A model submarine's rudder hangs between two struts that reach aft from its tail; this is the upper one. Take x forward from the rudder's trailing edge and z up from the strut's seat.

The seat is a flat in the tail from x 97 to 118, 18.4 mm wide at its front end, with an M3 thread at x 109 facing up. The rudder's 3 mm upright stock turns in the strut at x 32, and the rudder's top edge passes 0.5 mm below z 0. A lever with a 10 mm hub turns on the stock just above the strut.

In the water the rudder sees 2 N. A hand may push it with 20 N, half of which comes here. It works in fresh water, and we build 25 boats a year.

The strut is a cantilever: 10 N at the stock, 65 mm from the edge of the seat, makes 650 N mm. I print it flat in PETG, so that the layers run along the load and not across it.

It tapers from 18 mm wide at the root to 10 at the tip and is 6 mm thick. At the seat's edge it is still 16 mm wide. Bent upward, its weaker way, it sees 650/(16 × 6²/6) = 7 MPa, little for PETG even between layers.

The 6 mm also give the stock a bearing two diameters long. It is reamed to 3.1 mm, since a printed hole is not true enough to turn in. Glue and one countersunk M3 screw hold the root, and the seat's flanks keep it from turning. The tip is rounded and the upper edges are chamfered 1 mm.

The model, in CadQuery:

```python
"""Upper strut."""

import cadquery as cq

M3_LOOSE = 3.4
M3_SINK = 6.8
STOCK_X = 32
STOCK_SEAT = 3.1
UPPER_STRUT_T = 6
UPPER_STRUT = (18, 5, 118, 9)
STRUT_SCREW_X = 109

tip, tip_half, root, root_half = UPPER_STRUT

strut = (
    cq.Workplane("XY")
    .polyline([(tip, -tip_half), (root, -root_half), (root, root_half), (tip, tip_half)])
    .close()
    .extrude(UPPER_STRUT_T)
    .edges("|Z").edges("<X").fillet(tip_half - 1)
    .faces(">Z").edges().chamfer(1)
    .faces(">Z").workplane(origin=(0, 0, 0))
    .pushPoints([(STOCK_X, 0)]).hole(STOCK_SEAT)
    .faces(">Z").workplane(origin=(0, 0, 0))
    .pushPoints([(STRUT_SCREW_X, 0)]).cskHole(M3_LOOSE, M3_SINK, 90)
)

result = strut
```
